The first valve's slide on a cornet has two parallel legs, and each needs one sliding tube, which makes 6,000 a year. One end is fixed in a ferrule of 12.53 mm bore and 8.5 mm length, whose far 3 mm are filled by another tube's end; the rest slides in an outer tube of 12.53 mm bore and 47 mm length, whose far 3 mm are filled in the same way and whose mouth must meet the ferrule when the slide is home. The player's thumb draws the slide about 10 mm during play, so it has to run freely on a film of grease, stay tight at 0.15 bar in moist breath and carry the air at 11.5 mm.

Free running and a grease seal both depend on the gap, so the outside is held at 12.5 mm, 0.03 mm under the outer tube's bore. A 0.5 mm wall then gives the 11.5 mm air bore. Drawn brass C260 tube suits this: it is round and smooth, and only needs sizing, cutting and deburring.

The length is 48.8 mm. In the ferrule it fills 8.5 - 3 = 5.5 mm, less a 0.2 mm gap to the other tube's end. The remaining 43.5 mm enter the outer tube, where 44 mm are free. The 0.5 mm left over makes sure that the ferrule and the outer tube meet first, and the inner tube never strikes the far end.

With the slide drawn 10 mm, 33.5 mm are still engaged, or 2.7 diameters, which keeps the legs from tilting and binding.

CAD program (FreeCAD, mm):

```python
"""First inner tube."""

import FreeCAD as App
import Part
from FreeCAD import Vector

TUBE = 12.5
WALL = 0.5
LAP, BUTT = 3, 0.2  # depth of a soldered socket, and the gap between two tube ends in it
SLIDES = {"First": (47, 8.5), "Second": (12, 5.5), "Third": (87, 28), "Main": (67, 10)}
ENGAGED = {"First": 43.5, "Second": 8.8, "Third": 53, "Main": 61.5}  # length of inner tube in the outer one
slide = "First"
tube = TUBE
d = tube
inside = tube - 2 * WALL
length = ENGAGED[slide] + SLIDES[slide][1] - LAP - BUTT

result = Part.makeCylinder(d / 2, length).cut(Part.makeCylinder(inside / 2, length))
Part.show(result)
```
